This body of a hand-held depth gauge rests on a hole's rim while a flat bar slides through it, square to the resting face. Lengths run from that face.

1. Span openings of 80 mm.
2. Guide a 10 × 3 mm bar, its long edges chamfered 0.4 mm to clear the slot's corners, pressed against one wall. Its front has 1.3 mm rails along both edges; the millimetre scale between them lies 0.05 mm lower, with zero 8.5 mm from the tip.
3. Read that scale to 0.05 mm, even with the eye 5° off.
4. Opposite the wall, hold a 0.5 × 2.6 mm spring leaf, set by M2 × 4 screws at 18.5 and 55.5 mm. Its hook bends outward from 59 mm, 3.2 mm wide inside, and returns 8.5 mm, with a 3.8 mm eye round the rear screw.
5. Take an M3 clamp screw at 33.5 mm (170 N) and, opposite, a 4 mm M2.5 stud at 56.5 mm, clear of the bar.
6. 48 HRC or harder; coolant.
7. 3,000 a year; no dies, no marking of hard steel.

Hardness and coolant together point to 420 stainless, hardened through. Without dies, I start from a laser-cut blank, mill and tap it, engrave it while soft, then harden and grind.

The shape is a T, 100 mm across the face, with tapered wings. The 61.5 mm body holds a vernier of 20 parts over 39 mm, starting 8.5 mm from the face to match the bar, and has room behind it for the leaf's hook.

The T-slot is 3.04 mm high, so the bar has 0.04 mm of play. Both lips slope at 15° to a 0.2 mm edge. The vernier then stands 0.29 mm above the scale, and an eye 5° off misreads by only 0.025 mm.

Beside the slot is a 1.3 mm room for the leaf. The wall behind it is cut short at 59 mm, and a 0.9 mm deep seat in its outside takes the hook below the surface. The stud's wall is 4.5 mm thick, which leaves 0.5 mm between stud and bar.

CAD program (CadQuery, mm):

```python
"""Base. Origin: middle of the measuring face's back edge."""

from math import radians, tan
import cadquery as cq

BEAM_W = 10
BEAM_T = 3  # thickness
ZERO = 8.5  # from the tip, and from the base face, to the zero line
VERNIER_L, VERNIER_PARTS = 39, 20
VERNIER_SHORT, VERNIER_LONG, VERNIER_GROUP = 1.5, 2.2, 2
TICK_DEPTH, TICK_ANGLE = 0.12, 60
BASE_W, BODY_L, BODY_W = 100, 61.5, 19
BASE_T = 6.5  # thickness
WING_ROOT, WING_END, ROOT_R, END_R = 10.5, 5, 8, 4.5
EDGE_BREAK = 0.3
WINDOW, BEVEL_W = 5.4, 4.5
BEVEL_ANGLE, LIP_EDGE = 15, 0.2
FLOOR, LIP_PLAY = 1.8, 0.04  # T-slot
GIB_ROOM, GIB_ROOM_H = 1.3, 2.8  # beside the T-slot, and round the rear end of its wall
SEAT_DEPTH, SEAT_H, SEAT_R = 0.9, 4, 5.5  # in that wall's outside, for the gib's hook; it runs out in an arc
SLOT_H = BEAM_T + LIP_PLAY
AXIS_Z = FLOOR + SLOT_H / 2  # height of all screws
LOCK_X, KNOB_X = 33.5, 56.5
GIB_X, GIB_SPAN, GIB_END = 37, 37, 3.5  # middle of the bow, from screw to screw, straight beyond each
HOOK_L = 8.5
SET_D = 2
LOCK_D = 3
STUD_D = 2.5
VERNIER_STEP = VERNIER_L / VERNIER_PARTS
LIP_Z = FLOOR + SLOT_H + LIP_EDGE
SET_X = (GIB_X - GIB_SPAN / 2, GIB_X + GIB_SPAN / 2)
HOOK_X = SET_X[1] + GIB_END  # where the wall ends and the hook's bend begins
SEAT_X, SEAT_Y = HOOK_X - HOOK_L, BODY_W / 2 - SEAT_DEPTH
WALL_Y = BEAM_W / 2 + GIB_ROOM


def ticks(length, step, divisions):
    """A row of V-grooves along +x, sunk into the plane z = 0; each runs from y = 0 to y = length."""
    half = TICK_DEPTH * tan(radians(TICK_ANGLE / 2))
    row = cq.Workplane("XZ")
    for i in range(divisions + 1):
        x = i * step
        row = row.polyline(
            [(x, -TICK_DEPTH), (x + 2 * half, TICK_DEPTH), (x - 2 * half, TICK_DEPTH)]
        ).close()
    return row.extrude(-length)


def base_blank():
    """The T: two tapered wings and the body."""
    half = [(0, BASE_W / 2), (WING_END, BASE_W / 2), (WING_ROOT, BODY_W / 2), (BODY_L, BODY_W / 2)]
    return (
        cq.Workplane("XY")
        .polyline([(x, -y) for x, y in half] + half[::-1])
        .close()
        .extrude(BASE_T)
        .edges("|Z")
        .filter(lambda e: abs(e.Center().x - WING_ROOT) < 0.01)
        .fillet(ROOT_R)
        .edges("|Z")
        .filter(lambda e: abs(e.Center().x - WING_END) < 0.01)
        .fillet(END_R)
    )


base = base_blank()
base = base.faces("|Z").edges("not <X").chamfer(EDGE_BREAK)  # the measuring face keeps its full width

# T-slot with the gib's room on one side, window and bevelled lips
slot = cq.Workplane("YZ", origin=(0, 0, FLOOR)).rect(BEAM_W, SLOT_H, centered=(True, False)).extrude(BODY_L)
gib_room = cq.Workplane("YZ", origin=(0, 0, AXIS_Z)).rect(WALL_Y, GIB_ROOM_H, centered=(False, True)).extrude(BODY_L)
window = cq.Workplane("YZ", origin=(0, 0, FLOOR)).rect(WINDOW, BASE_T - FLOOR, centered=(True, False)).extrude(BODY_L)
base = base.cut(slot).cut(gib_room).cut(window)
for side in (-1, 1):
    bevel = (
        cq.Workplane("YZ", origin=(0, side * WINDOW / 2, LIP_Z))
        .transformed(rotate=(0, 0, side * BEVEL_ANGLE))
        .rect(2 * BEVEL_W, BASE_T - FLOOR, centered=(True, False))
        .extrude(BODY_L)
    )
    base = base.cut(bevel)

# Way for the gib's hook round the wall's rear end, and its seat in the wall's outside
hook_way = cq.Workplane("XY", origin=(HOOK_X, 0, AXIS_Z)).box(
    BODY_L - HOOK_X, BODY_W / 2, GIB_ROOM_H, centered=(False, False, True)
)
seat = (
    cq.Workplane("XY", origin=(BODY_L, SEAT_Y + SEAT_R, AXIS_Z))
    .slot2D(2 * (BODY_L - SEAT_X) + 2 * SEAT_R, 2 * SEAT_R)
    .extrude(SEAT_H / 2, both=True)
)
base = base.cut(hook_way).cut(seat)

# Vernier, on the bevel of the lip over the reference wall
for row in (
    ticks(-VERNIER_SHORT, VERNIER_STEP, VERNIER_PARTS),
    ticks(-VERNIER_LONG, VERNIER_GROUP * VERNIER_STEP, VERNIER_PARTS // VERNIER_GROUP),
):
    base = base.cut(row.rotate((0, 0, 0), (1, 0, 0), -BEVEL_ANGLE).translate((ZERO, -WINDOW / 2, LIP_Z)))

# Threads for the lock screw and the gib screws, and opposite them for the thumb knob
lock_hole = cq.Workplane("XZ").pushPoints([(LOCK_X, AXIS_Z)]).circle(LOCK_D / 2).extrude(-BODY_W / 2)
set_holes = cq.Workplane("XZ").pushPoints([(x, AXIS_Z) for x in SET_X]).circle(SET_D / 2).extrude(-BODY_W / 2)
knob_hole = cq.Workplane("XZ").pushPoints([(KNOB_X, AXIS_Z)]).circle(STUD_D / 2).extrude(BODY_W / 2)
base = base.cut(lock_hole).cut(set_holes).cut(knob_hole)

result = base
```
